An angle sensor reads a motor's position from a magnet on the end of its shaft, and this part carries the magnet. The shaft is 5 mm across, with a flat 2 mm from its axis, and its end face is the datum. The magnet is a disc of 6 x 2.5 mm, magnetised across its diameter, and it sits against that end face. The sensor's board lies 5.1 mm beyond the end. Back along the shaft, a fixed plate with a 9 mm hole begins at 0.9 mm, and a brake disc can come as near as 2.4 mm. The shaft reaches 4,800 rpm in a dry, closed space, and the only loads are the magnet's own weight and inertia. Yearly need: 1,500.

A steel holder would lead part of the magnet's field round its rim and away from the sensor, so I use brass, which also turns cleanly from bar.

It is a stepped sleeve: 6.05 mm for the magnet over 2.5 mm of length, then 5.05 mm for the shaft. The 0.05 mm is room for adhesive. Both seats are turned from the same end, so the magnet runs true to the shaft.

The outside is 8 mm. That leaves a wall of about 1 mm round the magnet and 0.5 mm of air in the plate's hole. The sleeve grips only 2 mm of shaft, because the brake disc may come to 2.4 mm and must not touch it. With half a gram of magnet to hold, that short bond is enough. The magnet ends flush with the rim, so nothing stands between it and the sensor.

CAD program (CadQuery, mm):

```python
"""Magnet holder. z = 0 is the rim at the magnet's end; the shaft's end face lies at z = 2.5, and the shaft runs on toward +z."""

import cadquery as cq

LEAD = 0.3  # chamfer at the mouths of both bores and on both outer edges
GLUE = 0.05  # play of a bonded seat
SHAFT_D = 5
MAGNET_D, MAGNET_T, HOLDER_D, HOLDER_H = 6, 2.5, 8, 4.5

magnet_seat = cq.Workplane("XY").circle((MAGNET_D + GLUE) / 2).extrude(MAGNET_T)

holder = (
    cq.Workplane("XY")
    .circle(HOLDER_D / 2)
    .circle((SHAFT_D + GLUE) / 2)
    .extrude(HOLDER_H)
    .cut(magnet_seat)
    .faces("<Z or >Z")
    .edges()
    .chamfer(LEAD)
)

result = holder
```
